- Holds the turning ball screw nut that lifts a robot's tool shaft, in line with a second nut below.
- Datum: the frame's seat, z = 0, on the shaft's axis; the motors lie toward −x.
- Frame: Ø114 recess, 5 mm deep, cut into separate pads; M5 threads on a 52 mm radius at ±30° and ±90°.
- Nut's bearing: flange Ø72 × 6 with its underside at z 20, six M4 on Ø64.
- A pulley hub Ø52 turns inside, up to z 16.
- A motor plate reaches x −51.5 at the end of its adjustment, up to z 1; the motor stands on it.
- Peak thrust 1,000 N either way, plus about 110 N of belt drive force.
- One per robot, 600 a year.

What matters here is that the nut sits square and central over its seat. The part is turned from 6061 bar, with its rim and the nut's recess in one chucking, so they share an axis. The holes and the flat are milled afterwards.

A 9 mm rim, Ø113.9, lies in the frame's recess. Its 0.1 mm of play lets the shaft draw the nut into line before the four screws are tightened. An Ø80 neck rises from the rim to the bearing's seat at z 20, with a 3 mm lip round the Ø72 flange. Its six M4 threads are 11.5 mm deep.

The Ø56 bore leaves 2 mm round the pulley's hub. A full disc would reach x −57 and foul the motor plate, so the rim is cut flat at x −50, which leaves 1.5 mm with the plate at its nearest.

The model, in build123d:

```python
"""Nut support."""

import math
from types import SimpleNamespace as Sizes
from build123d import *

def polar(r, angle, about=(0, 0)):
    return (about[0] + r * math.cos(math.radians(angle)), about[1] + r * math.sin(math.radians(angle)))


def circle_of(d, count, first=0, about=(0, 0)):
    return [polar(d / 2, first + k * 360 / count, about) for k in range(count)]


STROKE = 300
OVERTRAVEL = 3
QUILL_Z, QUILL_L = 114, 580
PITCH = {2.5: 0.45, 3: 0.5, 4: 0.7, 5: 0.8, 6: 1, 8: 1.25, 12: 1.75}
CLEAR = {2.5: 2.9, 3: 3.4, 4: 4.5, 5: 5.5, 6: 6.6, 12: 12.5}
RUN_OUT = 3  # pitches of core hole under a blind thread
SPIGOT_FIT = 0.1
LEAD_IN = 0.5
SUPPORT_Z = 302
SUPPORT_WAYS = (30, -30, 90, -90)
SUPPORT_BOLT_R = 52
SUPPORT_BOLTS = [polar(SUPPORT_BOLT_R, way) for way in SUPPORT_WAYS]
SCREW_NUT = Sizes(d=46, length=55, body_d=56, body_h=38, flange_d=72, flange_h=6, below=6, thread=12, bolts=circle_of(64, 6), pulley_bolts=circle_of(38, 6))
CUSHION_H = 3
QUILL_THREAD = (22, 1)
UPPER_COLLAR = Sizes(d=40, h=17, bore=QUILL_THREAD[0], screw_r=15)
UPPER_COLLAR_Z = QUILL_Z + QUILL_L - UPPER_COLLAR.h
SCREW_NUT_Z = UPPER_COLLAR_Z - CUSHION_H - STROKE - OVERTRAVEL - SCREW_NUT.length
SUPPORT_D, SUPPORT_T, SUPPORT_FLAT, SUPPORT_NECK_D, SUPPORT_BORE = 114, 9, 50, 80, 56
SUPPORT_RECESS, SUPPORT_THREAD = 3, 11.5
SUPPORT_SEAT = SCREW_NUT_Z + SCREW_NUT.below - SUPPORT_Z
UP = (Align.CENTER, Align.CENTER, Align.MIN)
CUT = Mode.SUBTRACT


def rod(d, z0, z1, at=((0, 0),), mode=Mode.ADD):
    """Upright cylinders between two heights."""
    with Locations(*[(x, y, min(z0, z1)) for x, y in at]):
        Cylinder(d / 2, abs(z1 - z0), align=UP, mode=mode)


def hole(d, z0, z1, at=((0, 0),)):
    rod(d, z0, z1, at, CUT)


def tap_drill(size):
    return round(size - PITCH[size], 1)


def tap_hole(size, face, depth, at):
    """Blind threads into a face, downward if depth is negative, with the core hole beyond."""
    hole(size, face, face + depth, at)
    hole(tap_drill(size), face, face + depth + math.copysign(RUN_OUT * PITCH[size], depth), at)


def chamfered(corners):
    """The points of a section given as (r, z), or (r, z, chamfer) at square corners."""
    points = []
    for before, corner, after in zip(corners[-1:] + corners, corners, corners[1:] + corners[:1]):
        here = Vector(corner[:2])
        ends = [here + (Vector(other[:2]) - here).normalized() * corner[2] for other in (before, after)] if corner[2:] else [here]
        points += [(p.X, p.Y) for p in ends]
    return points


def section(corners):
    """A half section to revolve about Z."""
    return Plane.XZ * Face(Wire.make_polygon(chamfered(corners)))


def support_section():
    """Its rim is its pilot in the frame."""
    c, top, rim = LEAD_IN, SUPPORT_SEAT + SUPPORT_RECESS, (SUPPORT_D - SPIGOT_FIT) / 2
    return [(SUPPORT_BORE / 2, 0), (rim, 0, c), (rim, SUPPORT_T, c),
            (SUPPORT_NECK_D / 2, SUPPORT_T), (SUPPORT_NECK_D / 2, top, c), (SCREW_NUT.flange_d / 2, top, c), (SCREW_NUT.flange_d / 2, SUPPORT_SEAT), (SUPPORT_BORE / 2, SUPPORT_SEAT, c)]


with BuildPart() as support:
    revolve(section(support_section()), Axis.Z)
    split(bisect_by=Plane.YZ.offset(-SUPPORT_FLAT))  # clears the roll motor
    hole(CLEAR[5], 0, SUPPORT_T, SUPPORT_BOLTS)
    tap_hole(4, SUPPORT_SEAT, -SUPPORT_THREAD, SCREW_NUT.bolts)

result = support.part
```
